In a motor's spring-applied brake, this disc turns with the shaft and is clamped between two flat steel rings. It must hold 12 N m with the springs' 720 N, even when its friction falls to 0.28.

From the shaft axis: it rides on a steel hub with a hexagon 41 mm across the flats, its corners turned to 45 mm, and must slide along it freely with as little backlash as possible. The steel rings have bores of 47 and 52 mm and are 100 mm across or more. Three posts of 7 mm stand round the disc on an 89 mm circle. The posts are 12.85 mm long, and the moving ring, 5.7 mm thick, shares that length with the disc; 0.15 mm must be left as air gap, with the disc's share of the error no more than 0.02 mm. Dry, up to 120 °C, 4,000 a year.

The thickness follows from the stack: 12.85 - 5.7 - 0.15 = 7.00 mm. Pressing alone doesn't hold 0.02 mm, so the disc is hot-pressed from a phenolic friction compound and then faced to thickness.

The posts leave 82 mm, so the disc is 80 mm across. The friction ring runs from 58 to 80 mm, a mean radius of 34.5 mm. Two faces then hold 2 × 0.28 × 720 × 0.0345 = 13.9 N m, at a pressure of only 0.3 MPa. Inside 58 mm each face drops by 0.5 mm, so that only the outer ring touches and the lever stays long.

The hexagon is milled after pressing, to 41.08 mm. That play of 0.08 mm lets the disc slide and gives about half a degree of backlash. Its corners are rounded to 3 mm, which spares the brittle compound a sharp notch and clears the hub's turned corners.

The part in FreeCAD (millimetres):

```python
"""Friction disc."""

import math

import FreeCAD as App
import Part
from FreeCAD import Vector

REAR_OD = 40
HUB_AF = REAR_OD + 1
HUB_PLAY, HUB_CORNER_R = 0.08, 3  # in the disc's milled hexagon: half a degree
DISC_D, DISC_T, LINING_ID, DISC_RELIEF = 80, 7, 58, 0.5


def half_section(outline):
    points = [Vector(d / 2, 0, z) for d, z in outline]
    return Part.Face(Part.makePolygon(points + points[:1]))


across_flats = HUB_AF + HUB_PLAY

web = LINING_ID - 4 * DISC_RELIEF
disc = half_section([(0, DISC_RELIEF), (web, DISC_RELIEF), (LINING_ID, 0), (DISC_D, 0), (DISC_D - 0.3, DISC_T), (LINING_ID, DISC_T),
                     (web, DISC_T - DISC_RELIEF), (0, DISC_T - DISC_RELIEF)]).revolve(Vector(0, 0, 0), Vector(0, 0, 1), 360)

corner_r = across_flats / 2 / math.cos(math.radians(30))
corners = [Vector(corner_r * math.cos(math.radians(60 * k)), corner_r * math.sin(math.radians(60 * k)), 0) for k in range(6)]
hexagon = Part.Face(Part.makePolygon(corners + corners[:1])).extrude(Vector(0, 0, DISC_T))
hexagon = hexagon.makeFillet(HUB_CORNER_R, [e for e in hexagon.Edges if e.BoundBox.ZLength > DISC_T / 2])

result = disc.cut(hexagon)
Part.show(result)
```
